The deck is the front working surface of a bench extractor. Receiving flasks stand on it, and the operator's knobs sit along its front. x runs from the machine's middle, y from its front face, z from the bench.

- Flask surface at z 112, back to a wall at y 230. Six flasks of 10 N each stand at y 105, 152 mm apart.
- End panels at x ±459.
- Six M7 control bushes at x ±146, ±266 and ±386, through y 16, z 96, tilted 45° up and forward. Each has a locating tab 7.8 mm to its right.
- A screen housing stands on the same slope, with M4 screws from below at x ±106, 10 mm above and below the slope's middle.
- The screen's back, 158 mm wide, and its leads enter at x 0 between z 60 and 98.
- The base's top is at z 26.5, with M4 screws coming up at x ±300, y 11.
- Water and solvent get spilt on it. A rubber washer 20 mm across under each bush's nut, and a foam strip on the top under the housing's rear edge, keep them out.
- 120 a year.

One folded blank gives the flask surface, the slope and the front without a seam between them. I use 1 mm DC01 steel, laser cut, bent, welded to its neighbours and powder coated.

The knobs' axes fix a 45° slope of 32 by 32 mm between the top and the front. A 20 mm flange turns in at the foot and lies on the base. Its two holes take press-in M4 nuts, since the screws come from below.

Between the slope's bend and the rear wall the top spans 198 mm. A 152 mm strip with 10 N in its middle sees 495 N mm on 25 mm³, or 20 MPa, and sags about 0.6 mm, so it needs no rib.

The bushes get 7.3 mm holes and their tabs 3 mm holes. An opening 184 mm wide runs from z 55 on the front to 31 mm up the slope. It lets the screen's back and plugs in, and the housing covers it.

The part in build123d (millimetres):

```python
"""Deck."""

import math
from build123d import *

W = 920
THIN, THICK = 1, 1.5  # this sheet; the base's sheet. A bend's inside radius is the sheet's thickness
INNER = W / 2 - THIN  # inner face of a side panel
FOOT_H = 25
FLOOR = FOOT_H + THICK  # top of the base
DECK, BEVEL, WALL_Y = 112, 32, 230
LIP = 20
M4_CLEAR = 4.5
CLINCH_M4 = 5.4
KNOB_X = [side * (146 + 120 * k) for side in (-1, 1) for k in range(3)[::side]]
POT_TAB = 7.8
HOOD_SCREW_X = 106
HOOD_SCREW_PITCH = 20
HOOD_WINDOW = (184, 55, 31)
X, Y, Z = Vector(1, 0, 0), Vector(0, 1, 0), Vector(0, 0, 1)
SIDES = (-1, 1)


def on(at, way=Z, x=None):
    """A place whose z points along way."""
    return Location(Plane(origin=at, z_dir=way, x_dir=x))


def grid(pitch, mid=(0, 0)):
    return [(mid[0] + i * pitch[0] / 2, mid[1] + j * pitch[1] / 2) for i in SIDES for j in SIDES]


def span(xs, ys, zs):
    """A block between two values on each axis."""
    return Solid.make_box(*(abs(b - a) for a, b in (xs, ys, zs)), Plane((min(xs), min(ys), min(zs))))


def folded(plane, points, t, r=None):
    """The section of a bent sheet: one face runs through points, the metal lies to the left, each bend has the inside radius r."""
    r, path = r or t, [Vector(*p) for p in points]
    ways = [(b - a).normalized() for a, b in zip(path, path[1:])]
    edges, ends = [], []
    for off in (0, t):
        at = first = path[0] + Z.cross(ways[0]) * off
        for corner, a, b in zip(path[1:], ways, ways[1:]):
            turn = math.copysign(1, a.cross(b).Z)
            radius = r + t if turn > 0 else r
            centre = corner - a * radius * math.tan(math.radians(a.get_angle(b)) / 2) + Z.cross(a) * turn * radius
            arc = [centre - Z.cross(w) * (turn * radius - off) for w in (a, (a + b).normalized(), b)]
            edges += [Edge.make_line(at, arc[0]), Edge.make_three_point_arc(*arc)]
            at = arc[2]
        last = path[-1] + Z.cross(ways[-1]) * off
        edges.append(Edge.make_line(at, last))
        ends.append((first, last))
    return plane * Face(Wire(edges + [Edge.make_line(a, b) for a, b in zip(*ends)]))


def holes(places, d, depth=2 * THICK):
    """Holes that run from each place along its -z."""
    return [Solid.make_cylinder(d / 2, depth + 0.1, Plane(at).offset(-depth)) for at in places]


FLANGE_IN = 11  # a screw in a flange, from the outside
SHELL_FRONT = [(side * 300, FLANGE_IN) for side in SIDES]
BEVEL_FACE = on((0, BEVEL / 2, DECK - BEVEL / 2), Z - Y, X)
KNOBS = [BEVEL_FACE * Pos(x, 0, 0) for x in KNOB_X]
HOOD_FIX = [BEVEL_FACE * on((x, y, -THIN), -Z) for x, y in grid((2 * HOOD_SCREW_X, HOOD_SCREW_PITCH))]

with BuildPart() as deck:
    extrude(folded(Plane.YZ, [(WALL_Y, DECK), (BEVEL, DECK), (0, DECK - BEVEL), (0, FLOOR), (LIP, FLOOR)], THIN), INNER, both=True)
    wide, low, slope = HOOD_WINDOW  # the screen reaches in here
    add(span((-wide / 2, wide / 2), (-1, 3), (low, DECK - BEVEL)), mode=Mode.SUBTRACT)
    with Locations(on((0, 0, DECK - BEVEL), Z - Y, X)):
        Box(wide, 2 * slope, 6 * THIN, mode=Mode.SUBTRACT)
    add(holes(KNOBS, 7.3), mode=Mode.SUBTRACT)
    add(holes([at * Pos(POT_TAB, 0, 0) for at in KNOBS], 3), mode=Mode.SUBTRACT)  # for the potentiometers' locating tabs
    add(holes(HOOD_FIX, M4_CLEAR), mode=Mode.SUBTRACT)
    add(holes([on((x, y, FLOOR + THIN)) for x, y in SHELL_FRONT], CLINCH_M4), mode=Mode.SUBTRACT)

result = deck.part
```
